- Closes the electronics room in a robot's base and carries what hangs below it. 1,500 a year.
- Datum: x and y from the robot's vertical axis, x forward. The base's flat top extends over x -416 to -192 and y ±132.
- Opening below: x -390 to -240, y ±108, with a 1 mm gasket round it.
- M5 threads in the base: x -399 and -231 at y ±50; x -365 and -265 at y ±117.
- Two boards hang 12 mm below the cover's outer face on M3 standoffs with 4.2 mm shanks. Board centres: (-348, -22) and (-276, -22). Hole rows: y offsets -70, 0, 70, at x offsets ±32 and ±20.
- Battery holder, 55 g: M3 screws at (-353, 82) and (-277, 82).
- Six 8 mm rubber buttons at x -266, y -72 to 28 in steps of 20, rise 2.6 mm from the underside. They are moulded on one 1 mm silicone sheet, 15 x 118 mm, which is glued to the underside. Each releases the brake of one axis, and the arm can then drop. They must not be pressed by accident.
- Slurry outside; IP67.

This is a flat lid with many holes, so I laser cut it from mild steel sheet and paint it; only the lip of its flap is bent. The outline is 186 x 252 mm with 24 mm corners, which leaves an 18 mm land round the opening for the gasket.

The buttons settle the thickness. They rise 2.6 mm, and 3.04 mm sheet leaves them 0.4 mm below the outer face, where a flat tool laid on the lid doesn't press them. Their holes are 11 mm, 1.5 mm clear all round, and the silicone sheet glued under them keeps the slurry out.

In an open hole, a boot's tread block or a tool's end narrower than 11 mm would go the 0.4 mm down and release a brake. So a hinged flap of the same sheet covers 30 x 130 mm, centred on (-266, -22), and reaches 9.5 mm past the six holes on every side. A boot presses it onto the lid, not onto a button. It is lifted by a 12 mm lip and opens away from the robot's axis, clear of the turning frame; a spring shuts it, so it isn't left open. The hinge's knuckles are welded on in short runs before painting, so no new hole opens the room, and the lid is then pressed flat for its gasket. The hinge's stainless pin and spring go in after painting.

Eight 5.5 mm holes take the M5 screws. Twelve 4.2 mm holes take pressed standoffs, so the boards come off with the lid as one unit. The battery's two M3 threads are cut straight into the sheet, six turns deep, enough for 55 g. These threads and those of the standoffs go right through, so their screws need sealing compound to keep IP67.

CAD program (FreeCAD, mm):

```python
"""Board cover."""

import math
import FreeCAD as App
import Part
from FreeCAD import Vector

SHEET = 3.04
CLEAR = {5: 5.5}


def grid(us, vs):
    return [(u, v) for u in us for v in vs]


LID = (-408, -222, -126, 126, 24)  # u0, u1, v0, v1, corner radius
LID_SCREWS = grid((-399, -231), (-50, 50)) + grid((-365, -265), (-117, 117))
MEASURING_BOARD, MEASURING_AT = (74, 150), (-348, -22)
BRAKE_BOARD, BRAKE_AT = (50, 150), (-276, -22)
BOARD_MARGIN = 5
BUTTONS = [(10, -50 + 20 * k) for k in range(6)]
BATTERY_AT, BATTERY_EARS = (-315, 82), grid((-38, 38), (0,))
# The flap over the buttons, in section (x, z): a sheet with a lip along its free edge. It is drawn shut, and in one piece with its hinge
FLAP_FLOOR, FLAP_BEND, FLAP_LIP, FLAP_FRONT, FLAP_ENDS = SHEET + 0.5, 2, 12, -251, (-87, 43)
FLAP_HINGE = (-285, SHEET + 3.8, 4)  # sunk 0.2 into the lid, for the weld
FLAP_BEND_AT = (FLAP_FRONT - SHEET - FLAP_BEND, FLAP_FLOOR + SHEET + FLAP_BEND)


def shifted(spots, by):
    return [(p[0] + by[0], p[1] + by[1]) for p in spots]


def holes(d, spots):
    return [Part.makeCylinder(d / 2, SHEET + 2, Vector(u, v, -1)) for u, v in spots]


def board_holes(size):
    return grid(*[(BOARD_MARGIN - side / 2, side / 2 - BOARD_MARGIN) for side in size]) + grid((BOARD_MARGIN - size[0] / 2, size[0] / 2 - BOARD_MARGIN), (0,))


def flap_section():
    start, end = FLAP_ENDS[0], FLAP_HINGE[0]
    x, z = FLAP_BEND_AT
    outer, inner = SHEET + FLAP_BEND, FLAP_BEND
    top = FLAP_FLOOR + FLAP_LIP
    c = math.sqrt(0.5)

    def at(u, v):
        return Vector(u, start, v)

    a, b = at(end, FLAP_FLOOR), at(x, FLAP_FLOOR)
    d, e = at(FLAP_FRONT, z), at(FLAP_FRONT, top - SHEET / 2)
    f, g = at(FLAP_FRONT - SHEET, top - SHEET / 2), at(FLAP_FRONT - SHEET, z)
    h, i = at(x, FLAP_FLOOR + SHEET), at(end, FLAP_FLOOR + SHEET)
    curves = [
        Part.LineSegment(a, b),
        Part.Arc(b, at(x + outer * c, z - outer * c), d),
        Part.LineSegment(d, e),
        Part.Arc(e, at(FLAP_FRONT - SHEET / 2, top), f),
        Part.LineSegment(f, g),
        Part.Arc(g, at(x + inner * c, z - inner * c), h),
        Part.LineSegment(h, i),
        Part.LineSegment(i, a),
    ]
    return Part.Face(Part.Wire([curve.toShape() for curve in curves]))


STANDOFFS = shifted(board_holes(MEASURING_BOARD), MEASURING_AT) + shifted(board_holes(BRAKE_BOARD), BRAKE_AT)

u0, u1, v0, v1, radius = LID
lid = Part.makeBox(u1 - u0, v1 - v0, SHEET, Vector(u0, v0, 0))
lid = lid.makeFillet(radius, [e for e in lid.Edges if e.BoundBox.ZLength > SHEET / 2])
lid = lid.cut(
    holes(CLEAR[5], LID_SCREWS)
    + holes(11, shifted(BUTTONS, BRAKE_AT))
    + holes(4.2, STANDOFFS)
    + holes(3, shifted(BATTERY_EARS, BATTERY_AT))
)

# it guards the buttons
flap_length = FLAP_ENDS[1] - FLAP_ENDS[0]
flap = flap_section().extrude(Vector(0, flap_length, 0))
hinge_at = Vector(FLAP_HINGE[0], FLAP_ENDS[0], FLAP_HINGE[1])
hinge = Part.makeCylinder(FLAP_HINGE[2], flap_length, hinge_at, Vector(0, 1, 0))
hinge.rotate(hinge_at, Vector(0, 1, 0), 90)  # the cylinder's seam goes down into the weld

result = lid.multiFuse([flap, hinge]).removeSplitter()
Part.show(result)
```
